- Front of a battery drawer; it closes the opening in a vehicle's side and travels with the drawer.
- Datum: the centre of the space between the neighbouring covers, 291 wide and 273 high.
- A plastic sill, 125 wide, lies in the middle under the hatch; its top is 136 below the datum.
- The wall behind has four M5 nuts on a 222 mm square about the datum.
- A recessed handle sits 50 above the datum. Its body is 86 x 42, its flange 124 x 84, and its four M5 screws on 104 x 70 go through the hatch into the steel drawer behind.
- Drawer and wall never line up exactly: the hatch must shift 2 mm each way under the handle before it is tightened.
- An inductive safety switch behind the upper front corner, from 114 outward and 103 upward, must sense that the hatch is shut.
- Load: the handle's pull goes straight to the drawer.
- 40 a year.

The switch settles the material: an inductive one senses steel best and plastic not at all. A flat 3 mm S235 plate, laser-cut, is stiff enough without folded edges.

It measures 289 x 271, which leaves 1 mm to the covers all round and 0.5 mm to the sill, and covers the switch's corner.

The 2 mm of shift comes from the handle's cut-outs. Its opening is 91 x 47 for a body of 86 x 42, and its screw holes are 9 mm for M5. The flange still hides them when the hatch is fully shifted. The hatch is first lined up with the wall's nuts, then clamped between handle and drawer.

The four holes for the wall's screws are only 6.5 mm, because the setting has already been done.

The part in OpenSCAD (millimetres):

```openscad
// Hatch, where it sits in the vehicle: the brief's datum is at x = -326, z = 226. z points up, -x to the front and -y out of the vehicle's side.

$fn = 96;

HALF_W = 443;
// cover sheet; each cover stops this short of its seam
SKIN = 2;
SEAM = 0.5;
HATCH_X = -326;
HATCH_W = 290;
HATCH_LOW = 90;
HATCH_TOP = 362;
HATCH_FLOAT = 2;  // the hatch shifts so far each way under the handle, and is set to the wall's nuts before the handle is tightened
HANDLE_Z = 276;
GRIP_W = 78;
GRIP_H = 24;
WALL = 3;
OUT_W = HALF_W - SKIN;

// Children on the vehicle's left side: x to the rear, y up, z outwards.
module on_left(y = HALF_W) {
    translate([0, -y, 0]) rotate([90, 0, 0]) children();
}

module grid(w, h) {
    for (x = [-w / 2, w / 2], y = [-h / 2, h / 2])
        translate([x, y]) children();
}

// A rectangle of w x h with corners of radius r.
module pad(w, h, r) {
    offset(r = r) square([w - 2 * r, h - 2 * r], center = true);
}

module hatch() {
    on_left(OUT_W) linear_extrude(WALL) difference() {
        translate([HATCH_X, (HATCH_LOW + HATCH_TOP) / 2]) difference() {
            pad(HATCH_W - 2 * SEAM, HATCH_TOP - HATCH_LOW - 2 * SEAM, 2);
            // hatch screws
            grid(222, 222) circle(d = 6.5);
        }
        // handle: grip opening and screw holes
        translate([HATCH_X, HANDLE_Z]) {
            pad(GRIP_W + 9 + 2 * HATCH_FLOAT, GRIP_H + 19 + 2 * HATCH_FLOAT, 3);
            grid(104, 70) circle(d = 5 + 2 * HATCH_FLOAT);
        }
    }
}

hatch();
```
